- Job: hold the corners of two trunk plates of a small walking robot apart and tie them together.
- The plates' facing sides are 35.5 mm apart, set by two servo cases clamped between them.
- Both plates have a 3.2 mm hole on the post's axis. An M3 screw comes through each from outside and reaches 5 mm past the lower plate and 8 mm past the upper one.
- The flat side of a servo case stands 5.2 mm from the axis. It must not be touched.
- Load: the robot is snatched up by its handle with 130 N. Take all of it as a pull on one post.
- Dry indoor use. 24 a year.

The servo cases set the length, 35.5 mm, so the post must match them or the plates bow.

What is left to choose is the diameter. I take 8 mm round bar in 6061, which leaves 1.2 mm to the servo case; 10 mm bar would leave 0.2 mm. Round a 3 mm thread the section is 43 mm², so 130 N gives 3 MPa.

The bar is sawn, faced and tapped M3 at both ends. Threads 10 mm deep take the longer screw with 2 mm to spare. The tap drill goes to 12 mm, which leaves 11.5 mm solid in the middle. Both ends are alike, so the post can't be fitted the wrong way up. A 0.3 mm chamfer keeps burrs off the plates.

CAD program (FreeCAD, mm):

```python
"""Pelvis post."""

import FreeCAD as App
import Part
from FreeCAD import Vector

PITCHES = {2: 0.4, 2.5: 0.45, 3: 0.5}
LEAD_IN, RUN_OUT = 0.3, 2                   # chamfers; tap drills go this far past the thread
MEDIUM_DEPTH = 35.5                         # Dynamixel RX-28
POST = 8
POST_TAP = 10


def tapped_post(length):
    """Tapped M3 at both ends."""
    post = Part.makeCylinder(POST / 2, length)
    rims = [e for e in post.Edges if isinstance(e.Curve, Part.Circle)]
    post = post.makeChamfer(LEAD_IN, rims)
    for z, inward in ((0, Vector(0, 0, 1)), (length, Vector(0, 0, -1))):
        end = Vector(0, 0, z)
        post = post.cut(Part.makeCylinder(3 / 2, POST_TAP, end, inward))
        post = post.cut(Part.makeCylinder((3 - PITCHES[3]) / 2, POST_TAP + RUN_OUT, end, inward))
    return post


def make_pelvis_post():
    return tapped_post(MEDIUM_DEPTH)


result = make_pelvis_post()
Part.show(result)
```
